Design the fixed core of a small outrunner motor. Datum: the mounting face, on the motor axis, z up.

Below is a 5 mm arm with 3.2 mm holes on a 19 mm circle, at 45 degrees to the arm. M3 x 8 screws come up through it. Two bearings, 4 x 12 x 4, carry the shaft: the lower one's underside is at z 1.5, the upper one's top at z 13.5. Only their outer rings may be pressed. A stator with a 14 mm bore, 7 mm high, sits with its underside at z 5.5; it is glued. Its windings hang down to z 3.8, and three 2 mm leads leave along the arm at about z 1.5. A bell turns round the stator from z 5 up, and closes over it at z 15.

The rotor pulls up with 20 N and reacts 0.27 N m, at up to 22,000 rpm. It runs in open air. Four per craft, 1,600 a year.

Everything here is round about one axis, so the base is turned, with its tube, from 7075-T6 bar. The strong alloy matters because the tube wall round a bearing is only 1 mm.

The bearings enter from opposite ends and stop on a shoulder with a 10.4 mm bore. Upward thrust drives the lower bearing against that shoulder, not out of its seat. The seats are 11.99 mm, a light press.

Outside, the tube is 13.96 mm, which leaves 0.02 mm all round for glue. Torque shears the glue with 0.27 N m / 7 mm = 39 N over 308 mm², or 0.13 MPa. A 16 mm step sets the stator's height.

The foot is 29 mm wide and 3 mm thick, tapped M3 right through. The screws end flush with its top, 0.8 mm below the windings. Four scallops of 6 mm radius are milled between the holes; one lets the leads out, and all let air in.

The part in CadQuery (millimetres):

```python
"""Motor base."""

import math
import cadquery as cq

M3 = 3
MOUTH = 0.3  # lead-in of holes and ends
CORNERS = [(1, -1), (1, 1), (-1, 1), (-1, -1)]
MOTOR_PCD = 19
BASE_D, BASE_T, BASE_SCALLOP = 29, 3, 6
TUBE_D, TUBE_TOP, TUBE_SHOULDER, TUBE_BORE = 13.96, 13.5, 16, 10.4
BEARING_D = 12
BEARING_W = 4
BEARING_SEAT = BEARING_D - 0.01  # N7
Z_BEARINGS = (1.5, TUBE_TOP - BEARING_W)
Z_STATOR = 5.5


def four(x, y, centre=(0, 0)):
    return [(centre[0] + sx * x, centre[1] + sy * y) for sx, sy in CORNERS]


MOTOR_HOLES = four(MOTOR_PCD / 2 * math.cos(math.radians(45)), MOTOR_PCD / 2 * math.sin(math.radians(45)))

seat, shoulder, tube = BEARING_SEAT / 2, TUBE_BORE / 2, TUBE_D / 2
lower, upper = Z_BEARINGS[0] + BEARING_W, Z_BEARINGS[1]
base = (
    cq.Workplane("XZ")
    .polyline([
        (seat + MOUTH, 0), (BASE_D / 2, 0), (BASE_D / 2, BASE_T - MOUTH), (BASE_D / 2 - MOUTH, BASE_T), (TUBE_SHOULDER / 2, BASE_T), (TUBE_SHOULDER / 2, Z_STATOR),
        (tube, Z_STATOR), (tube, TUBE_TOP - MOUTH), (tube - MOUTH, TUBE_TOP), (seat + MOUTH, TUBE_TOP), (seat, TUBE_TOP - MOUTH), (seat, upper),
        (shoulder, upper), (shoulder, lower), (seat, lower), (seat, MOUTH),
    ])
    .close()
    .revolve(360, (0, 0, 0), (0, 1, 0))
)

# air, and the way out for the leads
scallops = cq.Workplane("XY").polarArray(BASE_D / 2, 0, 360, 4).circle(BASE_SCALLOP).extrude(TUBE_TOP)
holes = cq.Workplane("XY").pushPoints(MOTOR_HOLES).circle(M3 / 2).extrude(BASE_T)

result = base.cut(scallops).cut(holes)
```
